Each of an aircraft's two fins has a rudder that swings 20° either way; we need 200 a year. From the fin's fold axis (x forward, z up, mm), the rudder turns about x −6.5. Below, it is driven by a servo horn with a 6.2 hub and a 2.6 wide, 2 thick arm reaching 6 aft, topped at z 20, over a servo case that ends at z 16; the horn sits on a spline and must not lift off. Above, a cap starts at z 191.5 with a 1.2 hole, 3.5 deep, on the same line. The fin ahead ends at x −4.7, and its 33 mm section, a symmetrical four-digit one of 11% from a leading edge at x 16, thickened evenly aft to a 0.8 trailing edge, is to be continued. A moving tailplane root sweeps behind: keep clear aft of x −15 below z 34, and aft of −11 between z 22 and 30. Air load is about 2 N mm at 80 km/h.

With only 2 N mm to carry, stiffness and low weight matter more than strength, and the horn's seat is an awkward shape to machine. I print it in PA12 and ream one hole.

The section follows the fin's to the trailing edge at x −17. Its nose is round about the hinge line, with a radius of 1.4 mm, so a gap of about 0.4 mm to the fin stays constant as it turns.

At the foot, cheeks 1.1 mm thick wrap the horn's arm, which is potted into a pocket with 0.1 mm all round. No spline has to be printed.

The top ends at z 191, half a millimetre under the cap. A 1 mm pin, pressed 3 mm into it, turns in the cap's hole; the cap then also keeps the horn down on its spline.

The lower trailing corner is cut away in steps, from x −10.5 at the foot to the full chord at z 37.3, which clears the tailplane.

The part in build123d (millimetres):

```python
"""Rudder. The fin's cap keeps its horn on the spline."""

import math
from collections import namedtuple
from build123d import *

PORT, STARBOARD = 1, -1
SIDES = (PORT, STARBOARD)
PRESS = 0.02
Foil = namedtuple("Foil", "chord thickness camber edge")
FIN = Foil(33, 0.11, 0, 0.8)
HORN_HUB = 6.2
ARM_L = 6
ARM_W = 2.6
ARM_TOP = 4
SEAT_WALL = 1.1
FIN_LE = 16
FIN_TOP = 191.5
RUDDER_X = -6.5
FIN_SERVO_Z = 16
RUDDER_TOP, RUDDER_PIN = FIN_TOP - 0.5, 1
HORN_T = 2


def stations(start, end, count):
    return [start + (end - start) * k / count for k in range(count + 1)]


def rod(d, start, end, mode=Mode.ADD):
    """A cylinder from point to point, in the part that is being built."""
    way = Vector(end) - Vector(start)
    add(Solid.make_cylinder(d / 2, way.length, Plane(start, z_dir=way)), mode=mode)


def camber_z(foil, s):
    return foil.camber * foil.chord * (1 - ((s - 0.4) / (0.4 if s < 0.4 else 0.6)) ** 2)


def half_thickness(foil, s):
    shape = 0.2969 * math.sqrt(s) - 0.126 * s - 0.3516 * s ** 2 + 0.2843 * s ** 3 - 0.1036 * s ** 4
    return 5 * foil.thickness * foil.chord * shape + foil.edge * s / 2


def surface(foil, nose, side, front, rear, inset=0):
    """Points of the upper (1) or lower (-1) face from x = front to rear, with the leading edge at x = nose."""
    at = lambda s: Vector(nose - s * foil.chord, camber_z(foil, s) + side * half_thickness(foil, s))
    first, last = (math.sqrt((nose - x) / foil.chord) for x in (front, rear))
    points = []
    for s in (root ** 2 for root in stations(first, last, 14)):
        way = (at(s + 1e-5) - at(s)).normalized() if s else Vector(0, side)
        points.append(at(s) + Vector(-way.Y, way.X) * side * inset)
    return points


def flap_section(foil, nose, hinge, plane):
    """What lies behind a hinge line, with a round nose."""
    upper, lower = (surface(foil, nose, side, hinge, nose - foil.chord) for side in SIDES)
    with BuildSketch(plane) as section:
        with BuildLine():
            Spline(upper)
            Spline(lower)
            Line(upper[-1], lower[-1])
            ThreePointArc(upper[0], (upper[0] + lower[0]) / 2 + ((upper[0] - lower[0]).length / 2, 0), lower[0])
        make_face()
    return section.sketch


def horn_outline(play=0):
    """The hub and arm of a short horn, about the servo's output."""
    with BuildSketch() as outline:
        Circle(HORN_HUB / 2 + play)
        SlotCenterPoint(((ARM_W / 2 - ARM_L) / 2, 0), (0, 0), ARM_W + 2 * play)
    return outline.sketch


def horn_pocket(servo):
    with BuildPart() as pocket:
        extrude(horn_outline(0.1), amount=ARM_TOP + 0.1)
    return pocket.part.moved(servo)


def horn_boss(servo, start):
    """Cheeks round the horn's arm, from so far above the servo's case."""
    with BuildPart() as boss:
        with BuildSketch(Plane.XY.offset(start)):
            SlotCenterToCenter(ARM_L - 1.5 * ARM_W, ARM_W + 2 * SEAT_WALL + 0.2)
        extrude(amount=ARM_TOP + 0.1 + SEAT_WALL - start)
    return boss.part.moved(servo * Pos(-(ARM_L + ARM_W / 2) / 2, 0, 0))


servo, foot, top, tail = Pos(RUDDER_X, 0, FIN_SERVO_Z), FIN_SERVO_Z + ARM_TOP + 0.1, RUDDER_TOP, FIN_LE - FIN.chord
with BuildPart() as rudder:
    extrude(flap_section(FIN, FIN_LE, RUDDER_X, Plane.XY.offset(foot)), amount=top - foot, dir=(0, 0, 1))
    with BuildSketch(Plane.XZ):  # clears the tailplane
        Polygon((tail - 1, foot - 1), (RUDDER_X - 4, foot - 1), (RUDDER_X - 4, foot + 9), (RUDDER_X - 5, foot + 13), (tail - 1, foot + 18), align=None)
    extrude(amount=5, both=True, mode=Mode.SUBTRACT)
    add(horn_boss(servo, ARM_TOP - HORN_T))
    add(horn_pocket(servo), mode=Mode.SUBTRACT)
    rod(RUDDER_PIN - PRESS, (RUDDER_X, 0, top), (RUDDER_X, 0, top - 3), Mode.SUBTRACT)

result = rudder.part
```
